A small servo's case is closed from below by this part, which also carries the circuit board and half of the lead's exit. Sizes in mm from the middle of the base, z up, y toward the lead.
- The case meets it at z 5: outline 20.2 x 40.6 with 1 mm corners; mouth 17.8 x 38.2 inside, less columns of 2 radius round the screws.
- Four 2 mm screws at (±7.4, ±17.6), heads 3.4 x 1.4, seated at z 2.1.
- Board underside at z 7.2: 17.4 wide, y -0.8 to 18.6, narrowing to 10.5 beyond y 15.4. It is stopped from above.
- Grommet neck in the +y end wall: 5.8 wide, 1.3 long, squeezed between z 1.9 and a 5.7 wide tongue of the case at z 4.1.
- Motor terminals reach down to z 1.8.
- The servo tilts lead first through a 41 mm opening with almost nothing to spare at the far base edge.
- Dry, -10 to 50 °C; 200,000 a year.

This is a shallow tray with many small locating features, which suits moulding in glass-filled nylon. Walls and floor are 1.2, so the motor terminals clear the floor by 0.6.

Eight lips rise from the floor to z 7.2. They enter the case mouth with 0.05 play and a 0.3 lead-in, so they locate the cover. The four side lips and the two at the lead end also carry the board, which needs no screws of its own.

Round each screw a column of 2 radius rises to z 5, leaving 2.9 mm of plastic over the head's seat. A boss of 2.75 radius round its foot rises to z 3.1, so the wall between counterbore and tray is 0.9, where the column alone would leave 0.15. The counterbore is 3.7 across and 2.1 deep, so the 1.4 high heads sink below the base.

The grommet's notch is open at the top and widens by half a degree, so the cover fits over the grommet and the mould needs no slide there. The base edge is rounded 0.8 to help the tilted case through the opening.

The model, in build123d:

```python
"""Bottom cover. Origin: the middle of the base."""

from build123d import *

CASE_W, CASE_L, CASE_R = 20.2, 40.6, 1.0  # at the lower seam
DRAFT = 0.5
BOTTOM_H = 5
WALL, RIB = 1.2, 1.0
FIT = 0.05  # play a side where the mouldings locate each other
LEAD_IN = 0.3
ROOM_CORNER_R, ROOM_FLOOR_R = 0.6, 0.35
BASE_EDGE_R = 0.8
SCREW_X, SCREW_Y = 7.4, 17.6
SCREW_SEAT_Z, SCREW_COUNTERBORE_D, SCREW_CLEAR_D = 2.1, 3.7, 2.2
COLUMN_R, SEAT_BOSS_R = 2.0, 2.75
SCREW_PLACES = [(sx * SCREW_X, sy * SCREW_Y) for sy in (-1, 1) for sx in (-1, 1)]
BOARD_Z = 7.2
BOARD_RIB_YS = (1.2, 13.2)
LIP_T, END_LIP_W, SIDE_LIP_L = 0.8, 1.6, 2
LEAD_Z = 3  # low, so that the case tilts lead first into its cut-out
NOTCH_W, NOTCH_H = 5.8, 2.2  # between the bottom cover and the tongue of the middle case
NOTCH_Z = LEAD_Z - NOTCH_H / 2
UP = (Align.CENTER, Align.CENTER, Align.MIN)


def level(z):
    return Plane.XY.offset(z)


def edges_at(builder, z):
    return builder.edges().filter_by(lambda e: all(abs(e.position_at(t).Z - z) < 1e-4 for t in (0, 0.4, 1)))


def drafted(outline, height, angle=DRAFT):
    """The outline drawn up, or down for a negative height, narrowing by the angle."""
    way = Vector(0, 0, 1 if height > 0 else -1)
    with BuildPart(mode=Mode.PRIVATE) as prism:
        extrude(outline, abs(height), dir=way)
        sides = prism.faces().filter_by(lambda f: abs(f.normal_at().Z) < 0.1)
        draft(sides, Plane(outline.face().center(), z_dir=way), angle)
    return prism.part


def room(outline, depth):
    """The hollow that a core leaves: drafted, with a rounded floor."""
    with BuildPart(mode=Mode.PRIVATE) as hollow:
        add(drafted(outline, depth))
        fillet(edges_at(hollow, outline.face().center().Z + depth), ROOM_FLOOR_R)
    return hollow.part


def block(z, x, y, w, l):
    with BuildSketch(level(z), mode=Mode.PRIVATE) as outline:
        with Locations((x, y)):
            Rectangle(w, l)
    return outline.sketch


def case_outline(z, inset=0.0):
    with BuildSketch(level(z), mode=Mode.PRIVATE) as outline:
        RectangleRounded(CASE_W - 2 * inset, CASE_L - 2 * inset, max(CASE_R - inset, CASE_R / 2))
    return outline.sketch


def corner_columns(z, r, inset=WALL / 2):
    """Four columns of radius r round the case screws, running out into the walls."""
    with BuildSketch(level(z), mode=Mode.PRIVATE) as outline:
        with GridLocations(2 * SCREW_X + CASE_W, 2 * SCREW_Y + CASE_W, 2, 2):
            RectangleRounded(CASE_W + 2 * r, CASE_W + 2 * r, r)
        Rectangle(CASE_W - 2 * inset, CASE_L - 2 * inset, mode=Mode.INTERSECT)
    return outline.sketch.faces()


def room_outline(z, inset, column_r):
    """The inside of a moulding, between its corner columns."""
    with BuildSketch(level(z), mode=Mode.PRIVATE) as outline:
        Rectangle(CASE_W - 2 * inset, CASE_L - 2 * inset)
        with GridLocations(2 * SCREW_X + CASE_W, 2 * SCREW_Y + CASE_W, 2, 2):
            RectangleRounded(CASE_W + 2 * column_r, CASE_W + 2 * column_r, column_r, mode=Mode.SUBTRACT)
        fillet(outline.vertices().filter_by(lambda v: abs(v.X) > CASE_W / 2 - inset - FIT or abs(v.Y) > CASE_L / 2 - inset - FIT), ROOM_CORNER_R)
    return outline.sketch


def grommet_notch():
    """From inside the bottom cover's end wall outward."""
    return drafted(block(NOTCH_Z, 0, CASE_L - 2 * WALL, NOTCH_W, CASE_L), BOTTOM_H - NOTCH_Z, -DRAFT)


inner_x, inner_y = CASE_W / 2 - WALL, CASE_L / 2 - WALL
column_x = SCREW_X - COLUMN_R
with BuildPart() as cover:
    add(drafted(case_outline(BOTTOM_H), -BOTTOM_H))
    fillet(edges_at(cover, 0), BASE_EDGE_R)
    add(room(room_outline(BOTTOM_H, WALL, COLUMN_R), WALL - BOTTOM_H), mode=Mode.SUBTRACT)
    # Seats of the screw heads
    extrude(corner_columns(WALL, SEAT_BOSS_R), SCREW_SEAT_Z + RIB - WALL)
    # Lips that enter the middle case and carry the board
    with BuildPart():
        for side in (-1, 1):
            lips = [block(WALL, side * inner_x, y, 2 * (LIP_T + FIT), SIDE_LIP_L) for y in BOARD_RIB_YS]
            lips += [block(WALL, side * column_x, end * inner_y, 2 * END_LIP_W, 2 * (LIP_T + FIT)) for end in (-1, 1)]
            for lip in lips:
                add(drafted(lip, BOARD_Z - WALL))
        with BuildPart(mode=Mode.INTERSECT) as envelope:
            extrude(room_outline(BOTTOM_H, WALL + FIT, COLUMN_R + FIT), BOARD_Z - BOTTOM_H)
            chamfer(edges_at(envelope, BOARD_Z), LEAD_IN)
            extrude(case_outline(WALL, WALL / 2), BOTTOM_H - WALL)
    add(grommet_notch(), mode=Mode.SUBTRACT)
    with Locations(*SCREW_PLACES):
        Cylinder(SCREW_COUNTERBORE_D / 2, SCREW_SEAT_Z, align=UP, mode=Mode.SUBTRACT)
        Cylinder(SCREW_CLEAR_D / 2, BOTTOM_H, align=UP, mode=Mode.SUBTRACT)

result = cover.part
```
